The grip lever of a cardboard toy arm pulls a string, and the string's end has to be wound up and held without a knot that a child must adjust. Design the third layer of that lever, which holds the winding at the rear.

Datum: the lever's pivot, a 5 mm post; x up along the lever, y forward.

- Two lever layers, 1.5 mm each, lie on one face. They reach y = ±15 and have a slot from x = −15.1 to −12, 10.2 wide.
- The string, 0.8 mm, passes an eye of 4 mm at (44, 3). Its winding runs from (55, −25) to a 3 mm notch at (62.7, 11.2), slanted 78° to x.
- A tower wall is 0.25 mm behind the other face and ends 11.5 mm above the pivot. The tower's rear wall is 26 mm behind the pivot and ends 15 mm above it. These distances from the pivot are level and plumb; in use the lever leans 4° to 31° forward of upright.

The string pulls with up to 27 N at the eye, on a line 33 mm from the pivot. The three layers share this and must turn as one. 20,000 a year.

Two jobs shape this layer: holding the winding and turning with the lever.

For the winding, two round lobes of 5.5 mm radius stand out behind the lever with a 3 mm gap between them. The string drops into the gap and runs slantwise to the front notch, 37 mm away, so the turns cannot slide along the lever. The lobes begin above the tower's rear wall and clear it as the lever swings.

For the torque, a 10 mm wide key is folded out at x = −15 and goes through both lever layers. A third of the string's moment is 27 × 33 / 3 = 297 N mm, which is about 20 N on the key.

The stem is about 19 mm wide at the pivot and widens to a rounded head. The piece is 1.5 mm card with lengthwise flutes, cut and creased by a steel-rule die. The folded key saves a separate pin that could be lost.

The part in build123d (millimetres):

```python
"""Cleat paddle."""

from math import acos, atan2, cos, degrees, dist, radians, sin
from build123d import *

T = 1.5
CREASE_R = T  # inside radius of every fold
FOLD = CREASE_R + T  # from a fold's outer corner to where the flat begins
LEVER_W = 30
EYE_D = 4  # eye for the string
PIVOT_D = 5.3
LEVER_EYE = (44, 3)
WINDING_FROM, WINDING_L, WINDING_SLANT = (55, -25), 37, 78  # from between the cleat's lobes to the notch in the front edge
NOTCH_W, CLEAT_LOBE_R, CLEAT_LOBE_ROOT = 3, 5.5, (30, -9)
CLEAT_L, CLEAT_OFFSET, CLEAT_R = 82, -2, 16
CLEAT_STEM_R = 9  # behind the grip lever
PLY_KEY_AT, PLY_KEY_W = -15, 10  # the cleat paddle's key, which takes the grip lever's torque at its tail


def turned(point, angle, origin=(0, 0)):
    """A point of a plane, turned about zero and then moved to origin."""
    c, s = cos(radians(angle)), sin(radians(angle))
    return origin[0] + point[0] * c - point[1] * s, origin[1] + point[0] * s + point[1] * c


def bearing(start, end):
    return degrees(atan2(end[1] - start[1], end[0] - start[0]))


class Span(BaseSketchObject):
    """A rectangle given by its edges."""

    def __init__(self, across, up, mode=Mode.ADD):
        (x0, x1), (y0, y1) = sorted(across), sorted(up)
        super().__init__(Face(Wire.make_polygon([(x0, y0), (x1, y0), (x1, y1), (x0, y1)])), mode=mode)


class Outline(BaseSketchObject):
    """A polygon through its corners, in either sense."""

    def __init__(self, *corners, rotation=0, mode=Mode.ADD):
        area = sum(a[0] * b[1] - a[1] * b[0] for a, b in zip(corners, corners[1:] + corners[:1]))
        super().__init__(Face(Wire.make_polygon(corners if area > 0 else corners[::-1])), rotation, mode=mode)


class Bar(BaseSketchObject):
    """Two rounds, joined by their tangents."""

    def __init__(self, start, end, start_r, end_r=None, mode=Mode.ADD):
        end_r = end_r or start_r
        way, spread = bearing(start, end), degrees(acos((start_r - end_r) / dist(start, end)))
        a = [turned((start_r, 0), way + angle, start) for angle in (spread, 180, -spread)]
        b = [turned((end_r, 0), way + angle, end) for angle in (-spread, 0, spread)]
        edges = [Edge.make_three_point_arc(*a), Edge.make_line(a[2], b[0]), Edge.make_three_point_arc(*b), Edge.make_line(b[2], a[0])]
        super().__init__(Face(Wire(edges)), mode=mode)


def both(half):
    return -half, half


def at_x(x):
    """A sketch plane in (y, z); the panel grows toward +x."""
    return Plane.YZ.offset(x)


def holes(diameter, *places):
    with Locations(*places):
        Circle(diameter / 2, mode=Mode.SUBTRACT)


def crease(start, end, one, other):
    """A square fold along the outer corner from start to end; one and other point along its two panels."""
    run = Vector(end) - Vector(start)
    with BuildSketch(Plane(start, one, Vector(one).cross(Vector(other))), mode=Mode.PRIVATE) as section:
        with Locations((FOLD, FOLD)):
            Circle(FOLD)
            Circle(CREASE_R, mode=Mode.SUBTRACT)
        Span((0, FOLD), (0, FOLD), mode=Mode.INTERSECT)
    extrude(section.sketch, run.length, dir=run.normalized())


RIGHT = (1, 0, 0)
UP = (0, 0, 1)


def on_winding(along, across=0):
    return turned((along, across), WINDING_SLANT, WINDING_FROM)


def front_notch():
    with Locations(on_winding(WINDING_L + LEVER_W / 2)):
        Rectangle(LEVER_W, NOTCH_W, WINDING_SLANT, mode=Mode.SUBTRACT)


upper, lower = both(NOTCH_W / 2 + CLEAT_LOBE_R)
with BuildPart() as paddle:
    with BuildSketch():
        Bar((PLY_KEY_AT + CLEAT_STEM_R, 0), (CLEAT_L, CLEAT_OFFSET), CLEAT_STEM_R, CLEAT_R)
        Bar(CLEAT_LOBE_ROOT, on_winding(0, lower), 2 * CLEAT_LOBE_R, CLEAT_LOBE_R)
        Bar(on_winding(LEVER_W / 2, upper), on_winding(0, upper), CLEAT_LOBE_R)
        Outline(on_winding(0, upper), on_winding(0, lower), CLEAT_LOBE_ROOT, on_winding(WINDING_L / 2, upper))
        Span((PLY_KEY_AT - FOLD, PLY_KEY_AT + FOLD), both(CLEAT_STEM_R), mode=Mode.SUBTRACT)
        front_notch()
        holes(EYE_D, LEVER_EYE)
        holes(PIVOT_D, (0, 0))
    extrude(amount=T)
    crease((PLY_KEY_AT, -PLY_KEY_W / 2, 0), (PLY_KEY_AT, PLY_KEY_W / 2, 0), RIGHT, UP)
    with BuildSketch(at_x(PLY_KEY_AT)):
        Span(both(PLY_KEY_W / 2), (FOLD, 4 * T))
    extrude(amount=T)

result = paddle.part
```
